This upright carries the right end of a robot's bridge beam and hides the cables that climb to it. Coordinates are (depth from its middle, rearward positive; height from its foot) in mm. The base's side, 105 high, offers M6 slot nuts at (±35, 17) and (±35, 91) and 4 mm dowel holes at (±35, 54). The beam, 105 deep and 370 to 462 high, has M5 threads at (−22.5, 388), (−22.5, 444), (9.5, 453), (35, 379), dowel holes at (−12.5, 386), (−12.5, 446) and an M4 belt-tension screw at (−1.5, 416). Six cables and a tube enter at (0, 54) through 44 × 42 and leave at (29, 431) through 30 × 36, to the beam and to an outside box. Box and tray take M4 at (±22.5, 373), (−22.5, 416), (22.5, 400), (±22.5, 116). Beam covers screw to both edges at heights 388 and 421. A 25 × 105 cap closes the top, with M3 screws at depths ±49.5. Sideways drive reaction is 32 N, sway at most 0.02 mm; 300 a year.

Cables inside and stiffness sideways both ask for a hollow section. I take 25 × 105 mm, as deep as the beam, with an 18 × 93 mm cavity. Its second moment, with the ribs left out, is about 91,500 mm⁴. With 265 mm free between base and beam and both ends held, 32 N moves it 32 × 265³ / (12 × 70,000 × 91,500) = 0.008 mm.

It is an extruded 6063 profile, sawn to 459 mm, so walls can differ: 4 mm inside, where screw heads bear and dowels are pressed, 3 mm outside, and 6 mm edges that take the cover threads. Two inner ribs thicken the outer wall to 6 mm for the M4 threads of box and tray.

Each joint screw goes in through a larger hole in the outer wall and clamps only the inner one, so the hollow isn't crushed. Cable windows have 7 mm corners. The upper one cuts both walls, to serve the beam and the box.

The model, in build123d:

```python
"""Right column, with its inner face on x = 0, its middle on y = 0 and its foot on z = 0.
In the product's coordinates, which many constants use, the middle lies at y = 472.5 and the foot at z = 25."""

from build123d import *

PITCH = {3: 0.5, 4: 0.7, 5: 0.8, 6: 1}
CLEAR = {3: 3.4, 4: 4.5, 5: 5.5, 6: 6.6}
SINK = {3: 6.2, 4: 7.5, 5: 9.5, 6: 11}
DOWEL_TIGHT = 3.98
FOOT_H = 25
BASE_W = 420
SLOT_Z = (17, 91)
COLUMN_T, COLUMN_W, COLUMN_H, COLUMN_Y = 25, 105, 459, 472.5
COLUMN_INNER, COLUMN_OUTER, COLUMN_END = 4, 3, 6  # walls
COLUMN_RIB_Y, COLUMN_RIB_W, COLUMN_RIB_T = 22.5, 12, 6  # ribs for the screws of box and holder
COLUMN_SCREW = 35  # each side of the middle
FOOT_DOWELS = [(-COLUMN_SCREW, 54), (COLUMN_SCREW, 54)]
FOOT_WINDOW = (0, 54, 44, 42)  # middle, width and height
TOP_WINDOW = (29, 431, 30, 36)
WINDOW_R = 7
COLUMN_CAP_SCREWS = [(COLUMN_T / 2, s * (COLUMN_W - COLUMN_END) / 2) for s in (-1, 1)]
BEAM_Z = 441
BEAM_SCREWS = [(-28, 16), (28, 16), (37, -16), (-37, -41.5)]  # up from BEAM_Z, and forward of X_FACE
BEAM_DOWELS = [(-30, 6), (30, 6)]
COVER_SCREW_X = 228
COVER_SCREW_Z = (413, 446)
IDLER_BLOCK = (-37, 17.5, 20, 10)  # from and to along the belt, width and height
X_FACE = 466
BOX_MOUNTS = [(COLUMN_Y + s * COLUMN_RIB_Y, z) for s, top in ((-1, 441), (1, 425)) for z in (398, top)]
HOLDER_Z = 126
HOLDER_SCREWS, HOLDER_SCREW_Z = (COLUMN_Y - COLUMN_RIB_Y, COLUMN_Y + COLUMN_RIB_Y), 15
X = Vector(1, 0, 0)
Y = Vector(0, 1, 0)
DOWN = (Align.CENTER, Align.CENTER, Align.MAX)
SIDES = (-1, 1)


def aim(point, way):
    """A place whose z axis points out of the work."""
    return Plane(origin=tuple(point), z_dir=way).location


def drill(places, d, depth):
    with Locations(*places):
        Cylinder(d / 2, depth, align=DOWN, mode=Mode.SUBTRACT)


def tap(places, m, depth, through=False):
    """ISO metric thread; a blind one is drilled three pitches deeper."""
    drill(places, m, depth)
    if not through:
        drill(places, m - PITCH[m], depth + 3 * PITCH[m])


def window(place, w, h, r, depth):
    with BuildSketch(Plane(place)) as sketch:
        RectangleRounded(w, h, r) if 2 * r < min(w, h) else SlotOverall(max(w, h), min(w, h), rotation=90 * (h > w))
    extrude(sketch.sketch, amount=-depth, mode=Mode.SUBTRACT)


def lengthwise(section, plane, start, end):
    extrude(plane.offset(start) * section, amount=end - start, dir=plane.z_dir)


def column_section(side):
    """The face that meets base and beam lies on x = 0."""
    with BuildSketch() as section:
        with Locations((side * COLUMN_T / 2, 0)):
            RectangleRounded(COLUMN_T, COLUMN_W, 1.5)
        with Locations((side * (COLUMN_T + COLUMN_INNER - COLUMN_OUTER) / 2, 0)):
            RectangleRounded(COLUMN_T - COLUMN_INNER - COLUMN_OUTER, COLUMN_W - 2 * COLUMN_END, 1.5, mode=Mode.SUBTRACT)
        with Locations(*[(side * (COLUMN_T - (COLUMN_RIB_T + 1) / 2), s * COLUMN_RIB_Y) for s in SIDES]):
            RectangleRounded(COLUMN_RIB_T - 1, COLUMN_RIB_W, 1)
    return section.face()


def beam_end(points):
    """Places in the beam's section as (y, z) of the product."""
    return [(X_FACE - height, BEAM_Z + across) for across, height in points]


side = 1

inner = lambda places: [aim((0, y - COLUMN_Y, z - FOOT_H), -side * X) for y, z in places]
outer = lambda places: [aim((side * COLUMN_T, y - COLUMN_Y, z - FOOT_H), side * X) for y, z in places]
foot = [(COLUMN_Y + s * COLUMN_SCREW, FOOT_H + z) for s in SIDES for z in SLOT_Z]
tension = [(X_FACE + IDLER_BLOCK[3] / 2, BEAM_Z)] * (side > 0)
with BuildPart() as post:
    lengthwise(column_section(side), Plane.XY, 0, COLUMN_H)
    for m, places in ((6, foot), (5, beam_end(BEAM_SCREWS)), (4, tension)):  # each head passes the outer wall and bears on the inner one
        if places:
            drill(inner(places), CLEAR[m], COLUMN_INNER)
            drill(outer(places), SINK[m], COLUMN_RIB_T)
    drill(inner([(COLUMN_Y + y, FOOT_H + z) for y, z in FOOT_DOWELS] + beam_end(BEAM_DOWELS)), DOWEL_TIGHT, COLUMN_INNER)
    tap([aim((side * (COVER_SCREW_X - BASE_W / 2), s * COLUMN_W / 2, z - FOOT_H), s * Y) for s in SIDES for z in COVER_SCREW_Z], 4, COLUMN_END, through=True)
    tap([(side * x, y, COLUMN_H) for x, y in COLUMN_CAP_SCREWS], 3, 8.5)
    if side > 0:
        tap(outer(BOX_MOUNTS + [(y, HOLDER_Z + HOLDER_SCREW_Z) for y in HOLDER_SCREWS]), 4, COLUMN_RIB_T, through=True)
        y, z, w, h = FOOT_WINDOW
        window(Plane.YZ.offset(COLUMN_INNER).location * Pos(y, z), w, h, WINDOW_R, COLUMN_INNER)
        y, z, w, h = TOP_WINDOW
        window(Plane.YZ.offset(COLUMN_T).location * Pos(y, z), w, h, WINDOW_R, COLUMN_T)

result = post.part
```
